A cable is laid from above into an open slot in an upright plastic wall inside a pool cleaner. Above the cable, the slot lets water bypass the intake, and most of it should be closed. Datum: the cable's top, on the slot's centre line; sizes in mm.
- Slot: 11.6 wide at the datum, 12.4 at 42 higher.
- Wall: 3.2 thick at the datum, thinning to 2.4 at 42 higher.
- Overhead: a cover that slopes down toward the machine's middle. On that side it leaves about 40 of height, more on the other.
- Cable: 9 across; don't press on it.
- Fitted by hand from above, after the cable; it must stay put under light suction.
- Chlorinated water.
- 60,000 a year.

The wall and slot both taper, so a soft plug that follows them seals better than a hard one. It's moulded in TPE and slides down the slot's edges on two grooves.

Each groove is about 0.3 mm narrower than the wall all the way up, and the neck between them is 1.3 mm wider than the slot. That squeeze seals and holds it. Over both lips the plug is 6.4 mm thick at the foot and 5.5 mm at the top, and they lap about 2 to 3 mm past the slot's edges.

The flat foot ends 0.2 mm above the cable. The top is cut at 40°, 42.5 mm high on the centre line and about 36 on the low side, to pass under the cover. A gap stays open between plug and cover, which is the price of fitting it without force. The mould's halves meet down the middle, and each forms one groove. At the top their joint leaves the middle and follows the slope up to its high edge, so that the half on the low side forms the whole slope; the other half would catch behind the high tip.

The part in CadQuery (millimetres):

```python
"""Slot seal. A soft plug over the cable; its grooves slide down the edges of the wall's slot, and the cover keeps it from climbing out.
z = 0 is its foot, 0.2 above the cable's top; x points to the machine's middle."""

import math
import cadquery as cq

FAR = 600
SIDES = (1, -1)  # left, right
SLOT_W = 11.4


def sin(a):
    return math.sin(math.radians(a))


def cos(a):
    return math.cos(math.radians(a))


SEAL_TOP, SEAL_LAP = cq.Plane(origin=(0, 0, 42.5), xDir=(0, 1, 0), normal=(sin(40), 0, cos(40))), 2.9

groove_x0, groove_x1 = SLOT_W / 2 + 0.75, 10
seal_grooves = (
    cq.Workplane("XY")
    .pushPoints([(s * (groove_x0 + groove_x1) / 2, 0) for s in SIDES])
    .rect(groove_x1 - groove_x0, 2 * 1.45)
    .extrude(50, taper=0.55)
)

above_top = cq.Workplane(SEAL_TOP).rect(FAR, FAR).extrude(FAR)

seal = (
    cq.Workplane("XY")
    .rect(SLOT_W + 2 * SEAL_LAP, 2 * 3.2)
    .extrude(49.5, taper=0.6)
    .cut(seal_grooves)
    .cut(above_top)
)

result = seal
```
